A wind chime's sail is a 3 mm wooden board with a 3.5 mm hole, whose centre is 4.5 mm below the board's top edge. Design the link between that hole and the 1.5 mm cord above, which is hitched round the link. The sail must be free to flap and tip. The link is fitted after the board is varnished, by hand, and the cord must not work its way out of it. Someone may tug at the sail with 19 N. The link is outdoors in all weathers and mustn't leave rust marks on the wood. Make it for 20,000 chimes a year, one in each.

An open wire ring can be twisted sideways, passed through the hole and closed with pliers, so a jump ring does the job without any other piece.

- **Diameter:** 10.5 mm outside and 7.7 mm inside. Over the 2.75 mm of wood above the hole, that leaves about 4 mm for the cord's 1.5 mm turn, so the sail moves freely.
- **Wire:** 1.4 mm, loose in the 3.5 mm hole. The joint isn't welded, so the far side takes the whole pull: 19 N × 4.55 mm / 0.269 mm³ = 321 MPa, or about 375 MPa with the curvature and direct pull. Soft stainless wire would begin to yield at that, so it is hard 301. In 1 mm wire the stress would pass 900 MPa.
- **Joint:** the ends close to 0.2 mm, far less than the cord's thickness.

It is bent from wire, cut and tumbled, which leaves no burr to cut the cord.

CAD program (FreeCAD, mm):

```python
"""Sail ring. A jump ring in the XZ plane, with its joint at the right."""

import math
import FreeCAD as App
import Part
from FreeCAD import Vector

SAIL_RING_D, SAIL_RING_WIRE = 10.5, 1.4
RING_GAP = 0.2  # between the wire's ends
SAIL_RING_R = (SAIL_RING_D - SAIL_RING_WIRE) / 2
SAIL_RING_ARC = 360 - math.degrees(RING_GAP / SAIL_RING_R)

wire_end = Part.makeCircle(
    SAIL_RING_WIRE / 2, Vector(SAIL_RING_R, 0, 0), Vector(0, 0, -1)
)
ring = Part.Face(Part.Wire(wire_end)).revolve(
    Vector(0, 0, 0), Vector(0, 1, 0), SAIL_RING_ARC
)

result = ring
Part.show(result)
```
